Along each long side of a measuring machine's base, a black kick strip closes the gap between floor and skirt; 120 strips a year. Lengths are from the machine's middle and heights from the floor. The skirt above starts at 65 mm, flush with the strip's face. Two posts, 60 mm wide, have their inner faces at ±934.5 mm and stand 3 mm behind the strip's outer face; the end plinths wrap round them and fill 1.5 mm of that. M5 screws enter the posts at ±974 mm, at heights of 22 and 48 mm. The base is 1992 mm long. The strip meets shoes, trolleys and wet mops, must not rub on the floor, and comes off for levelling.

The posts leave 1.5 mm for the strip, so it is 1.5 mm DC01 sheet, laser-cut, folded and powder-coated against wet mops. It is 1992 mm long and 62 mm high, and stops 2 mm above the floor and 1 mm below the skirt, so that its upper lip slides in under the skirt's.

Nearly two metres of flat sheet would flex under a kick. Lips folded inward along the bottom and the top reach 43.5 mm behind the face and make the strip a channel. The space behind is free that far in. Between the posts the lower lip also leaves no sharp edge at the floor. The lips face each other 59 mm apart, so the second is folded with a gooseneck punch.

Kicks set the depth of the lips. The end screws are 1948 mm apart, and as a beam between them a strip with only a bottom lip, 21.5 mm deep, would give about 40 mm under 200 N in the middle, at 490 N/mm²; DC01 yields at 280 or less, so it would stay bent. The channel's second moment of area is 43,200 mm⁴. Under the same kick it gives 200 x 1948³ / (48 x 210,000 x 43,200) = 3.4 mm, at 200 x 1948 / 4 x 30 / 43,200 = 68 N/mm², and springs back. A kick on the top or bottom edge also twists it, which adds about 3 mm and 50 N/mm². Left free, that twist would move the back edges of the lips about 5 mm down or up, so under such a kick the lower lip touches the floor for a moment, or the upper one the skirt's lip; at rest both are clear.

The lips can't run through the posts, so they end at ±932.5 mm, 2 mm short of them. Small reliefs at their ends keep the bends from tearing. Beyond them the sheet stays flat and lies over the end plinths. Four 6 mm holes give the M5 screws half a millimetre of play each way for lining up with the skirt.

CAD program (CadQuery, mm):

```python
"""Side plinth."""

import math

import cadquery as cq

BOTH = (-1, 1)
SKIRT_X = 996
PLINTH_H = 65
FLOOR_GAP = 2
SKIRT_JOINT = 1  # under the skirt, whose lip lies over the strip's
PANEL_T = 1.5
PANEL_R = 2
PANEL_LIP = 40  # deep, so that the strip takes a kick between its end screws
SKIRT_SCREW_X = 974
PLINTH_SCREW_Z = (22, 48)
CORNER_POST = 60
CORNER_X = SKIRT_X - PANEL_T - CORNER_POST / 2

PLINTH_Z = (FLOOR_GAP, PLINTH_H - SKIRT_JOINT)
BEND = PANEL_T + PANEL_R
REACH = CORNER_X - CORNER_POST / 2 - 2


def lip(s, z):
    """A lip towards +y, bent from the panel's edge at z; s is the side it lies on."""
    start = z - s * BEND
    k = math.sqrt(0.5)
    return (
        cq.Workplane("YZ")
        .moveTo(0, start)
        .threePointArc((BEND - BEND * k, start + s * BEND * k), (BEND, z))
        .lineTo(BEND + PANEL_LIP, z)
        .lineTo(BEND + PANEL_LIP, z - s * PANEL_T)
        .lineTo(BEND, z - s * PANEL_T)
        .threePointArc((BEND - PANEL_R * k, start + s * PANEL_R * k), (PANEL_T, start))
        .close()
        .extrude(REACH, both=True)
    )


# Outside on y = 0, lips towards +y
plinth = (
    cq.Workplane("XZ")
    .moveTo(0, sum(PLINTH_Z) / 2)
    .rect(2 * SKIRT_X, PLINTH_Z[1] - PLINTH_Z[0])
    .extrude(-PANEL_T)
    # a lip between the corner posts, with a relief at each end
    .pushPoints([(0, z) for z in PLINTH_Z])
    .rect(2 * (REACH + 2), 2 * BEND)
    .cutThruAll()
    .pushPoints([(s * (REACH + 1), z) for s in BOTH for z in PLINTH_Z])
    .rect(2, 2 * (BEND + 2))
    .cutThruAll()
    .pushPoints([(s * SKIRT_SCREW_X, z) for s in BOTH for z in PLINTH_SCREW_Z])
    .circle(6 / 2)
    .cutThruAll()
)

for s, z in zip(BOTH, PLINTH_Z):
    plinth = plinth.union(lip(s, z))

result = plinth
```
